Please design the upper half of a clamp for an air nipper with a smooth round barrel, 34 mm in diameter. The lower half already exists. It supports 48 mm of the barrel's length and ends in a flat face 3 mm above the barrel's axis. In that face are four M4 threads, 46 mm apart across the barrel, in pairs 7 and 39 mm from the support's tail end.

The tool weighs under 0.5 kg and lies tilted by up to 21 degrees. Its cutting forces balance inside it, so the clamp only has to stop it from sliding or turning when somebody handles the hose. It comes out for regrinding, so the clamp is opened now and then with a screwdriver. We build two a year.

The barrel must be gripped before the two halves meet. I therefore start the cap 4 mm above the axis, which leaves a 1 mm gap over the lower half. The screws take up only the bore's 0.06 mm of play; some 0.9 mm stays open, and nobody should tighten them until it shuts.

It is a block 56 x 48 mm and 21 high, with a 34.06 mm bore that follows the barrel closely over the whole supported length. About 8 mm of material remains over the barrel, so the cap stays stiff between its screws. Four 4.5 mm holes run straight through, with some 4 mm between hole and barrel at the lower face.

PETG printing suits the two a year. The flat top lies on the printer's bed and the half-bore opens upward, so it needs no supports and the gripping face stays clean.

CAD program (FreeCAD, mm):

```python
"""Cradle cap, the way up it is fitted. The barrel's axis is the y axis, and the support's tail end lies at y = -100."""

import FreeCAD as App
import Part
from FreeCAD import Vector

X, Y, Z = Vector(1, 0, 0), Vector(0, 1, 0), Vector(0, 0, 1)
SIDES = (-1, 1)
M4_CLEAR = 4.5
NIPPER_D = 34
CRADLE_HALF = 28
CLAMP_SPAN = (-100, -52)
SADDLE_TOP = 3
CAP_TOP = 25
CAP_SCREWS = [(s * 23, u) for s in SIDES for u in (-93, -61)]


def make_cradle_cap():
    length = CLAMP_SPAN[1] - CLAMP_SPAN[0]
    bottom = SADDLE_TOP + 1
    cap = Part.makeBox(2 * CRADLE_HALF, length, CAP_TOP - bottom, Vector(-CRADLE_HALF, CLAMP_SPAN[0], bottom))
    cap = cap.makeFillet(1.5, [e for e in cap.Edges if e.BoundBox.ZLength > 1])

    bores = [Part.makeCylinder((NIPPER_D + 0.06) / 2, length, Vector(0, CLAMP_SPAN[0], 0), Y)]
    for x, u in CAP_SCREWS:
        bores.append(Part.makeCylinder(M4_CLEAR / 2, CAP_TOP, Vector(x, u, CAP_TOP), -Z))
    return cap.cut(bores)


result = make_cradle_cap()
Part.show(result)
```
